Please design the ring that holds a robot's fixed cable pipe under the deck of its base. Datum: the pipe's axis and the deck's machined underside.

The pipe is steel, 99.96 mm outside and 88 inside, weighs about 3.4 kg and stands upright through a 100 mm bore. Its lower end lies 7 mm below the deck. Round the bore, the deck has a step 105 across and 1.6 deep for an O-ring of 2 mm cord, which your ring must close to keep in the gear grease above the deck. Four M8 threads, 18 deep, lie on a 128 mm circle at 45°. A grease plug 10 mm across sits 82 mm from the axis and must stay free.

The only other load is the drag of a lip seal on the pipe. Oil mist gets in here. We need 200 a year.

Weight and seal drag are small, so the ring's size follows from its neighbours. It is turned from heavy S355 tube, which welds well to the pipe, drilled in a jig, welded on and only then zinc-plated against rust, together with the pipe: zinc in the seam would give off harmful fumes and leave pores.

The outside is 150 mm. That covers the M8 heads, which reach out to 141, and stops 2 mm short of the grease plug. The bore is 100.2, a slip fit on the pipe for welding.

At 10 mm thick, the ring reaches 3 mm below the pipe's end. The weld lies in that step, away from the face that seals against the deck. It runs all round, since the O-ring doesn't close the gap between ring and pipe. That face is plain: the deck already has the step for the O-ring, and squeezes its 2 mm cord to 1.6. Four 9 mm holes leave 7 mm of flat land between themselves and the step.

The part in CadQuery (millimetres):

```python
"""Pipe flange. The pipe's axis is z; the deck's underside lies at z = 243, and the ring reaches from there down to z = 233."""

import cadquery as cq

CLEARANCE = {3: 3.4, 4: 4.5, 5: 5.5, 6: 6.6, 8: 9, 10: 11, 12: 13.5, 16: 17.5, 20: 24}
BASE_DECK_Z = 243
PIPE_D = 100
PIPE_FLANGE = (150, 10)
PIPE_Z = BASE_DECK_Z - PIPE_FLANGE[1]

result = (
    cq.Workplane("XY", origin=(0, 0, PIPE_Z))
    .circle(PIPE_FLANGE[0] / 2)
    .circle((PIPE_D + 0.2) / 2)
    .extrude(PIPE_FLANGE[1])
    .faces("<Z or >Z")
    .edges()
    .chamfer(0.5)
    .faces(">Z")
    .workplane(origin=(0, 0, BASE_DECK_Z))
    .polarArray(128 / 2, 45, 360, 4)
    .hole(CLEARANCE[8])
)
```
